- Front half of a four-pole, 100 A, 400 V contactor's body; 4,000 a year, two per panel. Air at 53 °C, arcs inside.
- Datum: centreline; z from the mounting plate, mm. Poles at x ±8.5, ±25.5.
- Base: 70 x 104, joint z 36, with a well 65.4 x 61. Covers: z 89. Auxiliary deck between them: 2 thick, staked at (0,±10). Tapping screws 2.9 at (±17,±35): 32 long from z 33, 25 long from z 93.
- Fixed contacts: 10 x 3, seated at z 64, screws 9.5 long at y ±23.2. Irons under them: 13.1 wide, y ±7 to ±17.5, down to z 62.
- Terminal cages: 14 x 10.5 at y ±44.3; screws tightened to 3 N m.
- Arc chutes: 14.4 wide, y ±19.5 to ±31.
- Carrier: towers 13.2 x 12 at y 0, sliding 6 along z; its crossbar rests at z 62. Armature 22 x 58 behind. Bobbin: held down on pips at (±13.2,±9.4), z 36.
- Lower end (-y): the source's 35 mm² cables, whose cages drop to open; over each cable a sensing blade, 4.6 x 0.8 at z 53, in a sleeve up to 8 thick. Upper end: bars 10 x 3 at z 47.
- Interlock: 22 wide, up to z 52, either side.
- Safe against a 12 mm test finger; 6.3 creepage between poles.

The housing keeps four live poles apart from each other and from the magnet. A 2 mm deck at z 62 to 64 divides it: armature behind, pole chambers in front. Partitions 1.8 mm thick at the rim, thicker toward the deck, part the poles.

Arcs and 53 °C air call for flame-retardant, glass-filled polyamide, and this many chambers can only be moulded economically. The contacts' screws go into blind bosses, so no live screw reaches the magnet's room.

Only the two inner deck windows guide the carrier sideways, with 0.3 mm of play. The outer two have 0.6 mm, so an error in pitch can't jam it.

The cable mouths are 11 mm wide and 9.3 mm high, the bar mouths 12 mm and 4.6 mm. The finger's tapered tip would enter an empty cable mouth and reach the cage 2 mm behind it, so only the cable, bar or blade's sleeve that fills a mouth keeps the finger out. Bar mouths lie 5 mm apart and cable mouths 6 mm, so a plain wall would miss the creepage asked by 1.3 mm and 0.3 mm. One groove between them, nowhere under 1.5 mm wide and 1 mm deep, lengthens the surface path to 7 mm between bar mouths and 8 mm between cable mouths. A pair of grooves 0.9 mm wide would be too narrow to count by IEC 60664-1, and would leave both misses as they are.

The part in CadQuery (millimetres):

```python
"""Contactor housing. The armature's room lies under its deck, the four pole chambers above it."""

from math import radians, tan
import cadquery as cq

DRAFT = 0.5
ROOT = 0.5
SHUT_OFF = 3  # the lean of a notch in a moulding's wall, along whose edges core and cavity shut on each other
PLAY = 0.3  # a running fit in a moulding
STAKE_HEAD = (1.6, 0.5)
PILOT = 2.35
CONTACTOR_WIDTH, CONTACTOR_LENGTH = 70, 104
POLE_PITCH, POLE_WIDTH = 17, 15.2
POLES = [(i - 1.5) * POLE_PITCH for i in range(4)]
BASE_TOP, HOUSING_TOP, SHOULDER = 36, 89, 91
WALL = 2
WELL, DECK = (65.4, 61), 64  # magnet room and the floor of the pole chambers
DECK_UNDER = DECK - WALL
POCKET_Y = WELL[1] / 2 + WALL
POCKET_END, POCKET_FLOOR, CAGE_SHAFT = 50.2, BASE_TOP + WALL, 12
CHAMBER_R, CHAMBER_FLOOR_R = 1, 0.4  # as large as the cages and the contacts' wings allow
CABLE_MOUTH, LINK_MOUTH = (11, 41, 50.3), (12, 46.2, 50.8)  # width, sill and top
SLEEVE_MOUTH, BLADE_MOUTH = (8.6, 53.9, 59.4), (5.8, 52.2, 56)  # one keyhole, whose foot guides the sensing blade
PARTITIONS = [x + POLE_PITCH / 2 for x in POLES[:-1]]
GROOVE, GROOVE_DEEP, GROOVE_TOP, CORNER_GROOVE_X = 2, 1.25, 64, 34.7  # draft leaves those on the partitions at least 1.5 wide and 1 deep, so that they count as creepage
RIB = 1.6
COLUMNS, COLUMN, COLUMN_BORE, COLUMN_PILOT = (POLE_PITCH, 35), 7, 4.2, (56, 76)
TONGUE, TONGUE_PLAY, TONGUE_Y, TONGUE_RIB = (2.4, 1.4), 0.1, 24, 2.6  # they locate the housing in the base's well
BOBBIN_PIPS = (13.2, 9.4)
BOBBIN_RIB_X = 20
DECK_PEG = 2.5
DECK_COLUMN = 3.4
DECK_PEGS = [(0, 10), (0, -10)]
BOBBIN_PIP = 2.4
CONTACT_SCREW_Y = 23.2
CONTACT_BOSS, CONTACT_BOSS_Z, CONTACT_PILOT_Z = 6.5, 55.5, 56.8
CONTACT_ENDS = (7, 49.6)
CONTACT_BEND = 2.5
FIXED_IRON = (13.1, 10.5, 2)
IRON_PAD_Y = 21
TOWER, TOWER_DEEP = 13.2, 12
IRON_SEAT = CONTACT_ENDS[0] + FIXED_IRON[1] + 0.25  # where the fixed iron's seat ends, on the contact and in the deck
CHUTE_Y = 19.5
CHUTE_LENGTH = 11.5
CHUTE_RIB_X = 7
CHUTE_RIB_TOP = 84
PORT = 22
PORT_TOP = 52
INTERLOCK_HALF = 5.5


def corners(x, y):
    return [(i * x, j * y) for j in (1, -1) for i in (-1, 1)]


def places(level, at=((0, 0),)):
    """A level workplane with a point at each place."""
    return cq.Workplane("XY", origin=(0, 0, level)).pushPoints(at)


PORT_SPOTS = [(side * CONTACTOR_WIDTH / 2, 0) for side in (1, -1)]


def pole_ends(y):
    return [(x, side * y) for x in POLES for side in (1, -1)]


def creepage_grooves(top, bottom):
    """One on each partition, and one at each corner, in both end faces."""
    spots = [(x, side * CONTACTOR_LENGTH / 2) for x in (-CORNER_GROOVE_X, *PARTITIONS, CORNER_GROOVE_X) for side in (1, -1)]
    return places(top, spots).rect(GROOVE, 2 * GROOVE_DEEP).extrude(bottom - top, taper=DRAFT)


def housing_ports():
    """The upper part of the interlock's opening in both side walls."""
    height = PORT_TOP - BASE_TOP
    flare = 2 * height * tan(radians(SHUT_OFF))
    return places(BASE_TOP, PORT_SPOTS).rect(2 * INTERLOCK_HALF + flare, PORT + flare).extrude(height, taper=SHUT_OFF)


def pole_chamber():
    """The room of one pole: over the deck, down into a pocket at each end, and on through the floor under the source's open cage"""
    shaft = CAGE_SHAFT - POCKET_END
    foot, brow = [POCKET_Y + (HOUSING_TOP - z) * tan(radians(DRAFT)) for z in (POCKET_FLOOR, DECK)]
    floor = (
        cq.Workplane("YZ")
        .polyline([
            (shaft - ROOT, BASE_TOP), (CONTACTOR_LENGTH / 2, BASE_TOP), (CONTACTOR_LENGTH / 2, POCKET_FLOOR), (foot, POCKET_FLOOR),
            (brow, DECK), (-brow, DECK), (-foot, POCKET_FLOOR), (shaft - PLAY, POCKET_FLOOR),
        ])
        .close()
        .extrude(POLE_WIDTH, both=True)
    )
    floor = floor.edges("|X").filter(lambda e: abs(abs(e.Center().y) - foot) < 0.01).fillet(CHAMBER_R)
    floor = floor.edges("|X and >Z").fillet(CONTACT_BEND - 0.1)
    return (
        places(HOUSING_TOP)
        .rect(POLE_WIDTH - 2 * CHAMBER_R, 2 * (POCKET_END - CHAMBER_R))
        .offset2D(CHAMBER_R)
        .extrude(BASE_TOP - HOUSING_TOP, taper=DRAFT)
        .cut(floor)
        .edges("|Y")
        .filter(lambda e: abs(e.Center().z - DECK) < 0.1)
        .fillet(CHAMBER_FLOOR_R)  # it runs on round both pockets
    )


def magnet_room():
    """The room under the deck, with the ribs that hold the bobbin down and those that carry the tongues; all its inside corners are round"""
    heel_x, heel_y = BOBBIN_PIPS[0] - BOBBIN_PIP / 2, BOBBIN_PIPS[1] - RIB / 2
    wall_x, wall_y = WELL[0] / 2, WELL[1] / 2
    quarter = [
        (wall_x, TONGUE_Y - RIB / 2),
        (wall_x - TONGUE_RIB, TONGUE_Y - RIB / 2),
        (wall_x - TONGUE_RIB, TONGUE_Y + RIB / 2),
        (wall_x, TONGUE_Y + RIB / 2),
        (wall_x, wall_y),
        (BOBBIN_RIB_X + RIB / 2, wall_y),
        (BOBBIN_RIB_X + RIB / 2, heel_y),
        (heel_x, heel_y),
        (heel_x, heel_y + RIB),
        (BOBBIN_RIB_X - RIB / 2, heel_y + RIB),
        (BOBBIN_RIB_X - RIB / 2, wall_y),
    ]
    outline = (
        quarter
        + [(-x, y) for x, y in reversed(quarter)]
        + [(-x, -y) for x, y in quarter]
        + [(x, -y) for x, y in reversed(quarter)]
    )
    return (
        cq.Workplane("XY", origin=(0, 0, BASE_TOP))
        .polyline(outline)
        .close()
        .offset2D(-CHAMBER_R, "intersection")
        .offset2D(CHAMBER_R)
        .extrude(DECK_UNDER - BASE_TOP, taper=DRAFT)
        .faces(">Z")
        .edges()
        .fillet(ROOT)
    )


tongue_x, tongue_y = [(side - TONGUE[0]) / 2 - TONGUE_PLAY for side in WELL]
chute_ribs = [(x + side * CHUTE_RIB_X, y) for end in (-(RIB + PLAY) / 2, CHUTE_LENGTH + (RIB + PLAY) / 2) for x, y in pole_ends(CHUTE_Y + end) for side in (1, -1)]
tower_plays = (PLAY, POLES[1:3]), (2 * PLAY, POLES[::3])  # the inner two windows guide the carrier sideways
chamber = pole_chamber()

housing = places(BASE_TOP).rect(CONTACTOR_WIDTH, CONTACTOR_LENGTH).extrude(HOUSING_TOP - BASE_TOP, taper=DRAFT)
for x in POLES:
    housing = housing.cut(chamber.translate((x, 0, 0)))

# Each mouth is filled by what goes into it, and so keeps a finger out (IPXXB)
for side, (width, sill, top) in ((-1, CABLE_MOUTH), (-1, SLEEVE_MOUTH), (-1, BLADE_MOUTH), (1, LINK_MOUTH)):
    mouths = (
        cq.Workplane("XZ", origin=(0, side * POCKET_END, (sill + top) / 2))
        .pushPoints([(x, 0) for x in POLES])
        .rect(width, top - sill)
        .extrude(1.5 * WALL, both=True)
        .edges("|Y")
        .fillet(1)
    )
    housing = housing.cut(mouths)
housing = housing.cut(creepage_grooves(GROOVE_TOP, BASE_TOP))

# Magnet room, tongues into the base's well and windows for the carrier
housing = housing.cut(magnet_room())
for size, spots in ((TONGUE, corners(tongue_x, TONGUE_Y)), (TONGUE[::-1], corners(BOBBIN_RIB_X, tongue_y))):
    housing = housing.union(places(BASE_TOP, spots).rect(*size).extrude(-WALL, taper=3))
for play, poles in tower_plays:
    windows = places(DECK_UNDER - ROOT, [(x, 0) for x in poles]).rect(TOWER + play, TOWER_DEEP + PLAY).extrude(WALL + ROOT)
    housing = housing.cut(windows)
housing = housing.cut(housing_ports())

# Screw columns, cored through in steps
housing = housing.union(places(POCKET_FLOOR, corners(*COLUMNS)).circle(COLUMN / 2).extrude(HOUSING_TOP - POCKET_FLOOR, taper=DRAFT))
for end, step in zip((BASE_TOP, HOUSING_TOP), COLUMN_PILOT):
    housing = housing.cut(places(end, corners(*COLUMNS)).circle(COLUMN_BORE / 2).extrude(step - end, taper=DRAFT))
    housing = housing.cut(places(step, corners(*COLUMNS)).circle(PILOT / 2).extrude(sum(COLUMN_PILOT) / 2 - step, taper=DRAFT))

# Blind bosses for the fixed contacts' screws, ribs before and behind each chute, and pegs for the auxiliary deck
housing = (
    housing.union(places(DECK_UNDER, pole_ends(CONTACT_SCREW_Y)).circle(CONTACT_BOSS / 2).extrude(CONTACT_BOSS_Z - DECK_UNDER, taper=DRAFT))
    .edges("%CIRCLE")
    .filter(lambda e: abs(e.Center().z - DECK_UNDER) < 0.01 and abs(e.radius() - CONTACT_BOSS / 2) < 0.01)
    .fillet(ROOT)
)
housing = housing.cut(places(DECK, pole_ends(CONTACT_SCREW_Y)).circle(PILOT / 2).extrude(CONTACT_PILOT_Z - DECK, taper=DRAFT))
housing = housing.union(places(DECK_UNDER, chute_ribs).rect(WALL, RIB).extrude(CHUTE_RIB_TOP - DECK_UNDER, taper=DRAFT))
housing = housing.union(places(DECK, DECK_PEGS).circle(DECK_COLUMN / 2).extrude(HOUSING_TOP - DECK, taper=DRAFT))
# The pegs pass through the auxiliary deck, and are then melted down to a head, as drawn here
wide, high = STAKE_HEAD
housing = housing.union(places(HOUSING_TOP, DECK_PEGS).circle(DECK_PEG / 2).extrude(SHOULDER - HOUSING_TOP, taper=DRAFT))
housing = housing.union(places(SHOULDER, DECK_PEGS).circle(wide * DECK_PEG / 2).extrude(high * DECK_PEG))

# The deck steps down under the fixed irons
pad = IRON_PAD_Y - (TOWER_DEEP + PLAY) / 2
pad_y = IRON_PAD_Y - pad / 2
pad_z = DECK_UNDER - FIXED_IRON[2]
housing = (
    housing.union(places(DECK_UNDER, [(0, pad_y), (0, -pad_y)]).rect(WELL[0], pad).extrude(-FIXED_IRON[2], taper=DRAFT))
    .edges("%LINE")
    # where the pads meet the room's walls and ribs, but not the pads' own rims
    .filter(lambda e: abs(e.Center().z - pad_z) < 0.01 and abs(abs(e.Center().y) - pad_y) < pad / 2 - ROOT)
    .fillet(ROOT)
)
for play, poles in tower_plays:
    seats = places(DECK, [(x, 0) for x in poles]).rect(TOWER + play, 2 * IRON_SEAT).extrude(-FIXED_IRON[2])
    housing = housing.cut(seats)

result = housing
```
